Two people carry a 54 kg battery by two handles on its top, and this part is each handle's load-bearing arch, 20,000 a year. It stands on two M5 threads 111 mm apart in the case's top, whose bolts have flanges 11.8 mm across, and it carries a grip, a lipped channel of 1.2 mm steel that is 96 mm long, 28 mm wide and 11 mm high; four fingers must fit underneath. On stairs one handle may take the whole 530 N and is proofed at 1,060 N, and when another module is stacked its floor lies 41 mm above the case's top and its foot rail runs 17.5 mm beside the handle's centreline, all of it outdoors under eaves.

Little height is available: 41 mm under the next module, of which the grip takes 11. An arch 28 mm high brings the handle to 39 mm and leaves 2 mm free. In 2 mm sheet that gives the fingers an opening of 92 x 26 mm.

A flat strip of this size could not carry the proof load alone: 1,060 x 96 / 8 = 12.7 N·m over 18.7 mm³ is 680 MPa. With the grip welded on, the section has about 215 mm³ and sees some 60 MPa. So the bridge can stay a plain hat of S235, folded in a progressive die. It is 28 mm wide like the grip and passes the foot rail with 3.5 mm to spare.

The bolts sit as near the legs as they can. The bends have an inside radius of 1.6 mm, which ends just where the bolt's flange begins, so the 14 mm feet have hardly any free length to bend. Tumbling removes burrs.

CAD program (build123d, mm):

```python
"""Handle bridge."""

from itertools import pairwise
from build123d import *

CLEAR = {3: 3.4, 4: 4.5, 5: 5.5, 6: 6.6, 8: 9}
HANDLE_L, HANDLE_W, HANDLE_H, HANDLE_T, HANDLE_R = 96, 28, 28, 2, 1.6
HANDLE_FOOT, HANDLE_BOLTS = 14, 111
CUT = Mode.SUBTRACT


def rod(d, z0, z1, places=((0, 0),), mode=Mode.ADD):
    """Upright cylinders or bores, in the open part."""
    with Locations(*[(x, y, (z0 + z1) / 2) for x, y in places]):
        Cylinder(d / 2, abs(z1 - z0), mode=mode)


def folded(points, t, r=None):
    """The section of a folded sheet: one face runs through the points, the metal lies on their left. r: the inside radius, or one for each bend."""
    radii = r if isinstance(r, tuple) else [r or t] * len(points)
    near = [Vector(*p) for p in points]
    ways = [(b - a).normalized() for a, b in pairwise(near)]
    lefts = [Vector(-w.Y, w.X) for w in ways]
    far = [p + (m + n) * (t / (1 + m.dot(n))) for p, m, n in zip(near, [lefts[0], *lefts], [*lefts, lefts[-1]])]
    with BuildSketch(mode=Mode.PRIVATE) as section:
        Polygon(*near, *far[::-1], align=None)
        for k, ((before, after), radius) in enumerate(zip(pairwise(ways), radii), 1):
            outer, inner = (near[k], far[k]) if before.cross(after).Z > 0 else (far[k], near[k])
            fillet(section.vertices().sort_by_distance(inner)[0], radius)
            fillet(section.vertices().sort_by_distance(outer)[0], radius + t)
    return section.sketch


def hat(inside, high, brim, t, r=None):
    """A hat section on y = 0, by its width and height inside."""
    x, edge = inside / 2, inside / 2 + t + brim
    return folded([(-edge, 0), (-x, 0), (-x, high), (x, high), (x, 0), (edge, 0)], t, r)


with BuildPart() as bridge:
    with BuildSketch(Plane.XZ):
        add(hat(HANDLE_L - 2 * HANDLE_T, HANDLE_H - HANDLE_T, HANDLE_FOOT, HANDLE_T, HANDLE_R))
    extrude(amount=HANDLE_W / 2, both=True)
    rod(CLEAR[5], 0, HANDLE_T, [(s * HANDLE_BOLTS / 2, 0) for s in (-1, 1)], CUT)

result = bridge.part
```
